Please design the rod for a 200 bar grapple cylinder. It pushes with 62 kN and pulls with 46 kN.

Datum is the piston's front face. The gland ahead of it has seals and a guide for a 32 mm rod. The rod eye, a cross tube of 52 mm diameter, is welded to the rod with its axis 247.7 mm ahead of the datum. The piston is 34 mm long, and its bore will be made to suit you. It must come off for new seals, must not work loose, and must not leak along the rod.

When the cylinder is fully in, the rod's own end stops it against the base cap, 60 mm behind the datum. All-metal lock nuts up to 22 mm high are in stock. The exposed length meets grit and rain. 300 a year.

Grit and rain call for hard chrome, so I start from S355 bar bought ground and chromed at 32 mm, and machine only the ends. Push gives 62,000 / 804 mm² = 77 MPa.

The piston sits on a 23 mm spigot against the rod's shoulder, clamped by an M22 x 1.5 lock nut. Tightened to 70 kN it stays clamped under the 46 kN pull. The thread's 19.75 mm relief then sees 70,000 / 306 mm² = 229 MPa, below the 355 MPa yield. The thread starts inside the piston, so the nut engages fully. A groove in the spigot takes an O-ring against leaks.

The tail runs to 60 mm, 4 mm past the nut, so the rod and not the nut meets the cap. The front end is milled to a 52 mm saddle, in which the eye lies for welding. The chrome beside it must be dressed off first.

The part in CadQuery (millimetres):

```python
"""Piston rod. z = 0 is the shoulder for the piston; the rod eye lies in its saddle."""

import math

import cadquery as cq

P1, P2 = cq.Vector(-206, -142), cq.Vector(204, -186)      # pivots of the wide and the narrow jaw
NARROW_LEVER, NARROW_TILT = 105, 32         # P2 up to the rod pin P3
STROKE = 150.5                              # ends before rod, links or tines meet anything
LEAD_IN = 0.5
EYE_D = 52
BARREL_TO = 310
ROD_D = 32
SEAT_PLAY = 0.06
RELIEF_W = 3                                # behind the fine threads
GLAND_L = 50
SPIGOT_RING_GROOVE = (19.8, 2.7, (-8,))
SPIGOT_D, SPIGOT_L, ROD_THREAD, ROD_PITCH, ROD_TAIL = 23, 27, 22, 1.5, 60
PISTON_AT = BARREL_TO - GLAND_L - STROKE


def polar(length, degrees):
    angle = math.radians(degrees)
    return cq.Vector(length * math.cos(angle), length * math.sin(angle))


P3 = P2 + polar(NARROW_LEVER, NARROW_TILT + 90)
CYLINDER_L = (P3 - P1).Length


def turned(points):
    """Revolved about z, from points (diameter, z)."""
    return (
        cq.Workplane("XZ")
        .polyline([(d / 2, z) for d, z in points])
        .close()
        .revolve(360, (0, 0, 0), (0, 1, 0))
    )


def ring(d0, d1, start, width):
    return turned([(d0, start), (d1, start), (d1, start + width), (d0, start + width)])


def relief_d(thread, pitch):
    return thread - 1.5 * pitch


spigot, root, eye_at = SPIGOT_D - SEAT_PLAY, relief_d(ROD_THREAD, ROD_PITCH), CYLINDER_L - PISTON_AT
rod = turned([(0, -ROD_TAIL), (root, -ROD_TAIL), (ROD_THREAD, 1 - ROD_TAIL), (ROD_THREAD, -SPIGOT_L), (spigot, 2 - SPIGOT_L),
              (spigot, 0), (ROD_D - 2 * LEAD_IN, 0), (ROD_D, 2), (ROD_D, eye_at), (0, eye_at)])
rod = rod.cut(ring(root, ROD_THREAD, -SPIGOT_L - RELIEF_W, RELIEF_W))
floor, width, (start,) = SPIGOT_RING_GROOVE
rod = rod.cut(ring(floor, SPIGOT_D, start, width))
eye = cq.Workplane("YZ").center(0, eye_at).circle(EYE_D / 2).extrude(ROD_D, both=True)
rod = rod.cut(eye)

result = rod
```
